A motor starter's door may open only when its isolator is off. The isolator's shaft reaches forward to the handle through this part, which is fixed behind the door and must catch the shaft's cross pin. Distances are behind the door's outer face unless stated.

- Door: 2 mm thick, four 3.4 mm holes on a 48 mm square. The handle's plate in front has 2.4 mm blind holes in line, ending 8 mm in front of the door's face.
- Shaft: 6 mm square, tip at 8.5 mm, with a 3 × 16 mm pin centred at 13 mm. Both may shift 4 mm either way. The tip can arrive 3 mm off centre.
- The pin is horizontal at off and turns 90 degrees. It may pass only within 10 degrees of off.
- A coupling turns inside, sweeping 22 mm diameter, to 19 mm deep.
- At on, the part must withstand a person pulling at the unlocked door.
- Yearly need: 2,000. Air from -20 to +40 °C.

A keyhole does the locking with no moving part: the pin goes through when it lies along the slot, and is caught when it doesn't. I mould the cup, its funnel and its flange in one piece of glass-filled polyamide.

- The slot is 18.4 × 5.4 mm, which gives the pin 1.2 mm all round. Turned by about 9 degrees, the pin's corners touch and it no longer passes.
- At on, the pin lies across a 10 mm round hole and bears on both sides of it. The funnel's body thickens the floor there, from 2 mm at the hole's edge to 4.5 mm at 7.5 mm radius, because this is where a pull on the door arrives.
- The floor's inner face is at 19.5 mm. That clears the coupling, and a pin 4 mm too far back, with its edge at 18.5 mm, is still caught.
- A 45 degree funnel, 15 mm wide, takes a tip that is 3 mm off centre. The tip leads the pin by 3 mm, so it is centred before the pin meets the slot.
- Screw seats at 5.5 mm let 13 mm screws end 0.5 mm short of the blind holes' ends.

The part in OpenSCAD (millimetres):

```openscad
// Interlock cup. Its funnel finds the shaft, whose cross pin passes the keyhole only at off.
// z is 0 at the door's outer face and negative behind it.

$fn = 96;

DRAFT = 1;
DOOR_SHEET = 2;
SOCKET_END = -19;
CUP_SEAT = -5.5;
CUP_FLOOR = SOCKET_END - 0.5;
HANDLE_SCREWS = [for (x = [-24, 24], y = [-24, 24]) [x, y]];
CLEAR = 3.2;
WALL = 2;
PIN = 3;

mouth = CUP_FLOOR - WALL - 2.5;
eps = 0.01;

// Stands its children at z0, pointing towards z1.
module span(z0, z1) {
    translate([0, 0, z0])
        mirror([0, 0, z1 < z0 ? 1 : 0])
            children();
}

// Rounded rectangle from z0 to z1, narrowing by the draft.
module pad(w, h, z0, z1, r, draft = DRAFT) {
    length = abs(z1 - z0);
    span(z0, z1)
        hull()
            for (x = [-1, 1], y = [-1, 1])
                translate([x * (w / 2 - r), y * (h / 2 - r), 0])
                    cylinder(h = length, r1 = r, r2 = r - length * tan(draft));
}

// Round boss from z0 to z1, narrowing by the draft.
module boss(d, z0, z1, draft = DRAFT) {
    length = abs(z1 - z0);
    span(z0, z1)
        cylinder(h = length, d1 = d, d2 = d - 2 * length * tan(draft));
}

// Boss whose edge at z1 has a fillet of radius r.
module filleted_boss(d, z0, z1, r, draft = DRAFT) {
    length = abs(z1 - z0);
    end_r = d / 2 - length * tan(draft);
    cx = end_r + r * tan(draft) - r / cos(draft);
    steps = 24;
    span(z0, z1)
        rotate_extrude()
            polygon(concat(
                [[0, 0], [d / 2, 0]],
                [for (i = [0 : steps])
                    let (a = draft + (90 - draft) * i / steps)
                    [cx + r * cos(a), length - r + r * sin(a)]],
                [[0, length]]
            ));
}

module keyhole(d, slot, length, z0, z1) {
    boss(d, z0, z1, draft = 0.5);
    pad(length, slot, z0, z1, r = 1, draft = 0.5);
}

difference() {
    union() {
        pad(56, 56, -DOOR_SHEET, -DOOR_SHEET - WALL, r = 4);
        for (at = HANDLE_SCREWS)
            translate(at)
                boss(7, -DOOR_SHEET - WALL + eps, CUP_SEAT);
        filleted_boss(28, -DOOR_SHEET - WALL + eps, CUP_FLOOR - WALL, r = 0.8);
        boss(22, CUP_FLOOR - WALL + eps, mouth);
    }

    filleted_boss(24, -DOOR_SHEET + eps, CUP_FLOOR, r = 0.8);
    boss(15 + 2 * eps, mouth - eps, CUP_FLOOR - WALL + 0.5, draft = 45);
    keyhole(10, PIN + 2.4, 18.4, mouth - eps, CUP_FLOOR + eps);
    for (at = HANDLE_SCREWS)
        translate(at)
            boss(CLEAR, -DOOR_SHEET + eps, CUP_SEAT - eps, draft = 0);
}
```
